The robot's brush is in two halves on one fixed 6 mm stainless rod. Each half is a hollow core with soft rings pushed over it. The outer end is carried and driven by a gear; this part carries the inner end and lets it turn on the rod.

With the core's inner end face as zero: the core has a hexagonal bore 10 mm across flats, open for 104.8 mm. The rings finish level with the core, and their sleeves are 24.7 mm inside and 31.2 mm outside at that end. They must not slide off inward. A fixed rib of the hull stands 4.2 mm from the core's face. The brush turns at 88 rpm in pool water with sand and no grease. If the robot is put down on its brush, this end takes about 20 N. Two per robot, so 40,000 a year.

The part is bearing, end stop and plug in one, so it is moulded in acetal, which slides on stainless steel with water as its only lubricant.

A hexagon 10 mm long and 10.08 mm across flats presses into the 10 mm bore; its 0.6° taper helps it start and lets it leave the mould. It needs no glue or screw, and it can't turn in the core.

The 30 mm flange, 2 mm thick, overlaps the ends of the ring sleeves and holds them on. A smaller step, 16 mm across and 0.8 mm high, faces the hull's rib, so any rubbing happens near the axis. Together they use 2.8 mm of the 4.2 mm available.

The bore is 6.3 mm at its tightest, loose enough for sand to wash through. Its draft opens it to 6.57 mm at the hexagon's free end, so at first the rod bears only near the flange, not over the full length. Even on 1 mm of length, 20 N is about 3.3 MPa, which acetal carries easily, and the contact grows longer as it beds in.

The model, in FreeCAD:

```python
"""Brush plug. The core's inner bearing on the rod; its flange keeps the rings on."""

import math
import FreeCAD as App
import Part
from FreeCAD import Vector

DRAFT = 0.6
ROD_D = 6


def tan(degrees):
    return math.tan(math.radians(degrees))


def polar(r, degrees):
    return r * math.cos(math.radians(degrees)), r * math.sin(math.radians(degrees))


def post(at, way, d, length, draft=1.0):
    """A drafted boss: d across at its free end, from where it runs back along way."""
    return Part.makeCone(d / 2, d / 2 + length * tan(draft), length, at, way)


def outline(points):
    return Part.makePolygon(points + points[:1])


def faceted(bottom, top):
    """A body of flat faces between two polygons whose sides are parallel."""
    sides = [[bottom[k - 1], bottom[k], top[k], top[k - 1]] for k in range(len(bottom))]
    return Part.Solid(Part.Shell([Part.Face(outline(corners)) for corners in [bottom, *sides, top]]))


def hexagon(across_flats, z):
    return [Vector(*polar(across_flats / math.sqrt(3), 60 * k), z) for k in range(6)]


CORE_HEX = 10
CORE_LENGTH = 10

flange = Part.makeCylinder(15, 2, Vector(0, 0, -2))
shoulder = Part.makeCylinder(8, 0.8, Vector(0, 0, -2.8))

across = CORE_HEX + 0.08
core = faceted(hexagon(across, 0), hexagon(across - 2 * CORE_LENGTH * tan(DRAFT), CORE_LENGTH))

plug = flange.fuse(shoulder).fuse(core)
plug = plug.cut(post(Vector(0, 0, -3), Vector(0, 0, 1), ROD_D + 0.3, 14, DRAFT))

result = plug.removeSplitter()
Part.show(result)
```
